A compact air cylinder pushes a sealing plug against the flank of a faucet with 1,178 N, and this upright holds the cylinder on its foot. Heights count from the foot's flat top, depths from the face on which the cylinder seats. The cylinder's axis is horizontal at 55 mm; it is 65.5 mm square and has four M8 threads on a 46.5 mm square. Its 16 mm rod ends 8 mm in front of the seating face at rest, and carries a plug with a 20 mm neck that moves through the upright by up to 25 mm. Two M8 screws rise from the foot, 22 mm apart, 8 mm in. Everything goes under water in use, and 90 are wanted a year.

The plug's thrust tries to tear the cylinder off and to tip the upright over its foot. Tipping governs: 1,178 × 55 = 64,800 N·mm.

A plate of 6061-T6 aluminium, 68 mm wide and 16 thick, takes this with about 23 MPa at its base, where the two threaded holes lie near the neutral axis. The foot's screws sit in the middle of the thickness. With the plate tipping about its edge, 8 mm away, each is pulled with about 4 kN, so their threads are 16 mm deep.

Four 9 mm holes take the cylinder's screws from the far side. Counterbores of 14 mm, 8.5 deep, sink the heads out of the part's way and leave 7.5 mm of metal under them. The 24 mm hole in the middle clears the plug's neck by 2 mm all round.

The height is 97 mm. Milling takes two set-ups, and anodising protects it under water.

The model, in FreeCAD:

```python
"""Side post."""

import FreeCAD as App
import Part
from FreeCAD import Vector

RIGHT, DOWN = Vector(1, 0, 0), Vector(0, 0, -1)
SIDES = (-1, 1)
TAP_DRILL = {4: 3.3, 5: 4.2, 8: 6.8, 10: 8.5, 12: 10.2, 14: 12}
TAP_RUNOUT = 4  # a blind hole is drilled so much deeper than its thread
M8_CLEAR, M8_BORE, M8_SINK = 9, 14, 8.5  # clearance hole and counterbore for ISO 4762
P = 45
RAIL_Z = 533
DECK_Z = RAIL_Z + P
BOLT_SQUARE = 46.5  # ISO 15552 and ISO 21287, bore 50
M8_DEPTH = 16  # blind threads in aluminium
PLATE_T = 35
PLATE_TOP = DECK_Z + PLATE_T
PLUG_Z = 683
FOOT_T, POST_T, POST_SCREW_Y = 15, 16, 11
POST_Z = PLATE_TOP + FOOT_T
CYLINDER_POST_W = 68
ROD_HOLE = 24
SIDE_POST_H = 97


def holes(shape, points, d, depth, face):
    """Holes that start at points on the face that looks that way."""
    return shape.cut([Part.makeCylinder(d / 2, depth, Vector(*p), -face) for p in points])


def tapped(shape, points, d, depth, face):
    shape = holes(shape, points, d, depth, face)
    return holes(shape, points, TAP_DRILL[d], depth + TAP_RUNOUT, face)


def square(pitch):
    return [(a * pitch / 2, b * pitch / 2) for a in SIDES for b in SIDES]


POST_SCREWS = [(POST_T / 2, s * POST_SCREW_Y, 0) for s in SIDES]
POST_AXIS = PLUG_Z - POST_Z
POST_BOLTS = [(POST_T, y, POST_AXIS + z) for y, z in square(BOLT_SQUARE)]


def holder_post(width, height, corner):
    post = Part.makeBox(POST_T, width, height, Vector(0, -width / 2, 0))
    top_corners = [
        e for e in post.Edges
        if abs(e.CenterOfMass.z - height) < 1e-4 and abs(abs(e.CenterOfMass.y) - width / 2) < 1e-4
        and abs(e.CenterOfMass.x - POST_T / 2) < 1e-4
    ]
    post = post.makeFillet(corner, top_corners)
    return tapped(post, POST_SCREWS, 8, M8_DEPTH, DOWN)


height = SIDE_POST_H

post = holder_post(CYLINDER_POST_W, height, 4)
post = holes(post, [(POST_T, 0, POST_AXIS)], ROD_HOLE, POST_T, RIGHT)
post = holes(post, POST_BOLTS, M8_CLEAR, POST_T, RIGHT)
post = holes(post, POST_BOLTS, M8_BORE, M8_SINK, RIGHT)

result = post
Part.show(result)
```
